Design the conductor that takes 4.5 A at 13.56 MHz from an RF socket, through a current sensor, to a strap; one goes in each of 400 boxes a year. With the socket's flange as zero and its axis as the line of entry, the conductor starts 8 mm behind the flange in a solder sleeve of 4.1 mm bore and 4 mm depth, passes a 4.2 mm board hole at 16 to 17.6 mm and a wound ring with an 8.2 mm opening that reaches to 25.3 mm, then turns square to the axis. It leaves sideways at 30 mm depth through the middle of a 14 mm slot in an earthed wall 66.5 mm from the axis, and ends under an M3 screw 99 mm from the axis, on a strap face parallel to the plane of the bend and 0.8 mm off its centre.

Sleeve and board hole call for 4 mm round rod. I make it in copper, bent once and silver plated, because at 13.56 MHz the current runs in the outer few hundredths of a millimetre. One piece also avoids a joint at the corner.

The bend has an 8 mm centreline radius, twice the diameter. It therefore begins at 22 mm depth, still inside the ring, and the rod keeps about 1 mm from the winding at the ring's lower edge. In the wall's slot it has at least 5 mm all round.

The far end is pressed flat over 15 mm to 1.6 mm thick and 7.8 mm wide. Half of 1.6 is the 0.8 mm offset, so the flat lies on the strap without strain. A 3.4 mm hole 5 mm from the tip takes the screw.

The model, in CadQuery:

```python
"""Sense rod."""

import cadquery as cq

CLEAR = {2: 2.4, 3: 3.4, 4: 4.5, 5: 5.5, 6: 6.6}
SHEET = 2
ROD, ROD_TOP, ROD_DROP, ROD_REACH, ROD_BEND, ROD_FLAT, ROD_EYE = 4, 8, 30, 104, 8, 15, 5


def flat_end(tip, inward, d, thick, wide, long, across=(0, 1, 0)):
    """A rod's or tube's end pressed flat; it is round again 1.2 d further on."""
    plane = cq.Plane(origin=tip, xDir=across, normal=inward)
    flat = cq.Workplane(plane).rect(thick, wide).extrude(long)
    neck = (
        cq.Workplane(plane)
        .workplane(offset=long)
        .rect(thick, wide)
        .workplane(offset=1.2 * d)
        .circle(d / 2)
        .loft()
    )
    return flat.union(neck)


tip = (-ROD_REACH, 0, -ROD_DROP)
path = (
    cq.Workplane("XZ")
    .moveTo(0, -ROD_TOP)
    .lineTo(0, -ROD_DROP + ROD_BEND)
    .tangentArcPoint((-ROD_BEND, -ROD_DROP), relative=False)
    .lineTo(-ROD_REACH + ROD_FLAT + 1.2 * ROD, -ROD_DROP)
)
rod = cq.Workplane("XY", origin=(0, 0, -ROD_TOP)).circle(ROD / 2).sweep(path)
rod = rod.union(flat_end(tip, (1, 0, 0), ROD, 0.4 * ROD, 1.96 * ROD, ROD_FLAT))
eye = (
    cq.Workplane("XZ", origin=(-ROD_REACH + ROD_EYE, 0, -ROD_DROP))
    .circle(CLEAR[3] / 2)
    .extrude(SHEET, both=True)
)

result = rod.cut(eye)
```
